We need 9,000 gripper jaws a year. Three sit at 120° in an air gripper and slide 4 mm outward. Radii are from its axis with the jaws shut, heights from the slot's floor.

The slot is machined 16.4 mm wide and 6.07 mm high, then 8.05 mm wide up to the body's face at 11 mm. The edges where it narrows are chamfered 0.5 mm. Hard anodising then takes 0.025 mm off both widths and off the 6.07 mm. A cover lies above 9 mm, inside radius 9.3 mm.

A wedge, 24.5 mm across, moves along the axis. Its T-track leans 38°, outward going down; its floor crosses height 0 at radius 6.6 mm. It is 9 mm wide and 2.3 mm deep, behind lips up to 2.8 mm thick and 4.2 mm apart.

The finger has an 8 mm slot, two M4 screws 12 mm apart and a 3 mm key between, at radius 20.5 mm. It carries 182 N either way once a second, 30 mm above its seat.

Repeated load on a small hook calls for hardened 42CrMo4. The jaw is milled from flat bar, then ground on everything that slides or locates, because hardening moves it.

The foot is 16 × 6 mm and the neck 7.98 mm, which leaves 0.07 mm of play in the slot as machined. The anodising takes 0.025 mm of it and the jaw's own phosphate coat 0.005 mm, so 0.04 mm is left. The neck rises to 14 mm, so the finger seats 3 mm clear of the body. M4 threads 8 mm deep sit either side of the ground key slot.

The hook is a flange 2.2 mm thick on a 3.2 mm web. The wedge's floor pushes the flange's sloping face, and the lips pull from 3.2 mm grooves in both flanks. Every root in the hook has a 0.5 mm radius against fatigue. The hook's top stops at 8.6 mm, 0.4 mm under the cover. Its tip is pointed to fill a 120° sector, so three jaws can close almost to the axis with about 1 mm between them.

The model, in OpenSCAD:

```openscad
// Jaw. Along +x from the gripper's axis; z = 0 is the underside of the foot.

$fn = 96;

EPS = 0.01;
PITCH = [[3, 0.5], [4, 0.7], [5, 0.8], [6, 1.0]];  // ISO 261 coarse threads
DRILL_POINT = 140;
FIT_ROOM = 0.02;  // for the coat and the scatter of grinding
JAW_W = 8 - FIT_ROOM;  // the flanks locate the finger; they are 8 h9 once coated
JAW_IN = 10;
JAW_OUT = 31;
JAW_H = 14;
FOOT_W = 16;
FOOT_H = 6;
FOOT_IN = 13;  // inner end of the foot
FOOT_FILLET = 3.2;
FINGER_THREAD = 4;  // M4 for the finger
FINGER_THREAD_L = 8;
FINGER_PITCH = 12;
FINGER_MOUTH = 4.4;
KEY_W = 3 + FIT_ROOM;  // cross slot for the finger's DIN 6885 key; it is 3 H9 once coated
KEY_DEPTH = 2;
JAW_MID = (JAW_IN + JAW_OUT) / 2;
PAD_EDGE = 0.2;
ROOT_FILLET = 0.5;  // between flank and foot; the roof of the slot is chamfered to clear it
JAW_LEAD = 0.7;  // on the corners that enter the slot
TRACK_ANGLE = 38;  // from the axis
TRACK_R = 6.6;  // radius at which the pushing face meets the jaw's underside
HOOK_TIP = 1.5;  // the three tips are pointed, to meet near the axis
HOOK_H = 8.6;
TIP_ANGLE = 30;
HOOK_T = 2.2;  // flange, web and the groove for the wedge's lip
WEB_W = 3.2;
HOOK_GROOVE = 3.2;
TRACK_FILLET = 0.5;

// Depth of the full core diameter of a blind tapped hole.
function drill_depth(d, thread_l) = thread_l + 2 * lookup(d, PITCH);

function point_length(d) = d / 2 / tan(DRILL_POINT / 2);

function arc(centre, r, from, to, steps = 24) =
    [for (i = [0:steps]) let (a = from + (to - from) * i / steps) centre + r * [cos(a), sin(a)]];

// Closes half an outline with its mirror image; side is [-1, 1] or [1, -1].
function symmetric(half, side) =
    concat(half, [for (i = [len(half) - 1:-1:0]) [half[i][0] * side[0], half[i][1] * side[1]]]);

module rounded_square(size, r) {
    offset(r = r) offset(delta = -r) square(size);
}

// A blind tapped hole from z = 0 downward: countersink, thread, core and drill point.
module tapped_hole(d, thread_l, mouth) {
    core = d - lookup(d, PITCH);
    depth = drill_depth(d, thread_l);
    rotate_extrude()
        polygon([[0, -depth - point_length(core)], [core / 2, -depth], [core / 2, -thread_l], [d / 2, -thread_l],
                 [d / 2, (d - mouth) / 2], [mouth / 2, 0], [mouth / 2, EPS], [0, EPS]]);
}

// The pushing face of the track: x runs down the slope, z is square to it.
module on_track() {
    translate([TRACK_R, 0, 0]) rotate([0, 90 - TRACK_ANGLE, 0]) children();
}

module tee() {
    polygon(symmetric(concat(
        [[FOOT_W / 2, 0], [FOOT_W / 2, FOOT_H]],
        arc([JAW_W / 2 + ROOT_FILLET, FOOT_H + ROOT_FILLET], ROOT_FILLET, 270, 180),
        [[JAW_W / 2, JAW_H]]
    ), [-1, 1]));
}

// The foot ends short of the hook, which has a pointed tip.
module plan() {
    polygon(symmetric(concat(
        [[HOOK_TIP, WEB_W / 2], [HOOK_TIP + (JAW_W - WEB_W) / 2 * tan(TIP_ANGLE), JAW_W / 2]],
        arc([FOOT_IN - FOOT_FILLET, JAW_W / 2 + FOOT_FILLET], FOOT_FILLET, -90, 0),
        [[FOOT_IN, FOOT_W / 2 - JAW_LEAD], [FOOT_IN + JAW_LEAD, FOOT_W / 2], [JAW_OUT, FOOT_W / 2]]
    ), [1, -1]));
}

// Cutter for the chamfers around the two pads on top of the jaw.
module pad_edges() {
    pad = [JAW_MID - KEY_W / 2 - JAW_IN, JAW_W];
    low = [pad[0] + 2 * PAD_EDGE, pad[1] + 2 * PAD_EDGE];
    high = [pad[0] - 4 * PAD_EDGE, pad[1] - 4 * PAD_EDGE];
    difference() {
        translate([JAW_IN - 1, -JAW_W, JAW_H - 1.5 * PAD_EDGE])
            cube([JAW_OUT - JAW_IN + 2, 2 * JAW_W, 2 * PAD_EDGE]);
        for (side = [-1, 1])
            translate([JAW_MID + side * (KEY_W + pad[0]) / 2, 0, JAW_H - 2 * PAD_EDGE])
                linear_extrude(3 * PAD_EDGE, scale = [high[0] / low[0], high[1] / low[1]])
                    square(low, center = true);
    }
}

difference() {
    intersection() {
        translate([HOOK_TIP - 1, 0, 0]) rotate([90, 0, 90])
            linear_extrude(JAW_OUT - HOOK_TIP + 2) tee();
        translate([0, 0, -1]) linear_extrude(JAW_H + 2) plan();
    }

    // the hook passes under the cover
    translate([0, JAW_W, HOOK_H]) rotate([90, 0, 0])
        linear_extrude(2 * JAW_W) rounded_square([JAW_IN, JAW_H], ROOT_FILLET);

    translate([JAW_MID - KEY_W / 2, -JAW_W, JAW_H - KEY_DEPTH])
        cube([KEY_W, 2 * JAW_W, KEY_DEPTH + 1]);
    pad_edges();

    for (side = [-1, 1])
        translate([JAW_MID + side * FINGER_PITCH / 2, 0, JAW_H])
            tapped_hole(FINGER_THREAD, FINGER_THREAD_L, FINGER_MOUTH);

    on_track() {
        // the face that the wedge pushes
        translate([-JAW_H, -FOOT_W, -JAW_H]) cube([2 * JAW_H, 2 * FOOT_W, JAW_H]);

        // grooves for the lips that pull
        rotate([90, 0, 90]) linear_extrude(2 * JAW_H, center = true)
            for (side = [0, 1])
                mirror([side, 0]) translate([WEB_W / 2, HOOK_T])
                    rounded_square([FOOT_W, HOOK_GROOVE], TRACK_FILLET);
    }
}
```
